- Pushes a breaker's latch from the crank of its toggle.
- Datum: the plane in which the link's body moves, with depths measured behind it.
- Two parallel holes, 1.35 mm, lie 12.3 mm apart when the breaker is on. The link turns in both.
- Toggle hole: bears from 1.7 to 4.7 mm deep and is blind there.
- Latch hole: bears from 1.7 to 2.7 mm deep. Behind it the next part lies 5.4 mm deep.
- Both hole mouths are widened to at least 2 mm down to 1.7 mm.
- A rib of the cover stands 0.7 mm in front of the datum plane and keeps the link in.
- Load: up to 25 N of compression as the linkage passes dead centre.
- Dry, unlubricated, -25 to +40 °C. 300,000 a year.

Two holes and a push between them call for no more than a bent wire. The link is a U of 1.2 mm stainless wire, with its legs 12.3 mm apart. The legs are its pins, so there is nothing to rivet, and the cover's rib keeps them in.

The legs reach 4 mm back: through the latch, and 0.7 mm short of the blind hole's end. The bends have a centre-line radius of 1.4 mm and fit the widened mouths.

Compression is no problem over this length, but the push enters off the wire's line. In the toggle it acts about 2.85 mm from the body, so the bend sees 25 x 2.85 = 71 N·mm. On a 1.2 mm wire that is about 420 MPa. Annealed 304 would bend; hard-drawn wire has ample margin.

CAD program (CadQuery, mm):

```python
"""Link."""

from math import atan2, cos, degrees, dist, hypot, radians, sin
import cadquery as cq

HUB = (-8.5, 62)
AXLE, CRANK, CRANK_ON = (8, 49), 5.8, -26
LINK_PIN = (1, 10.5)
LINK_D = 1.2
LINK_LEG = 4
ROD_R = 1.4


def polar(r, angle, about=(0, 0)):
    return about[0] + r * cos(radians(angle)), about[1] + r * sin(radians(angle))


def bearing(p, about=(0, 0)):
    return degrees(atan2(p[1] - about[1], p[0] - about[0]))


def turned(p, angle, about=(0, 0)):
    return polar(hypot(*p), bearing(p) + angle, about)


CRANK_PIN_ON = polar(CRANK, CRANK_ON, HUB)
LINK_L = dist(CRANK_PIN_ON, turned(LINK_PIN, 0, AXLE))


def staple_path(span, legs, r):
    """A wire U: its back runs along x from the origin, its legs along y."""
    return (
        cq.Workplane("XY")
        .moveTo(0, legs[0])
        .lineTo(0, r)
        .tangentArcPoint((r, 0), relative=False)
        .lineTo(span - r, 0)
        .tangentArcPoint((span, r), relative=False)
        .lineTo(span, legs[1])
    )


LINK = (LINK_L, (LINK_LEG, LINK_LEG), ROD_R)
d = LINK_D
path = staple_path(*LINK)

result = cq.Workplane("XZ", origin=(0, LINK_LEG, 0)).circle(d / 2).sweep(path)
```
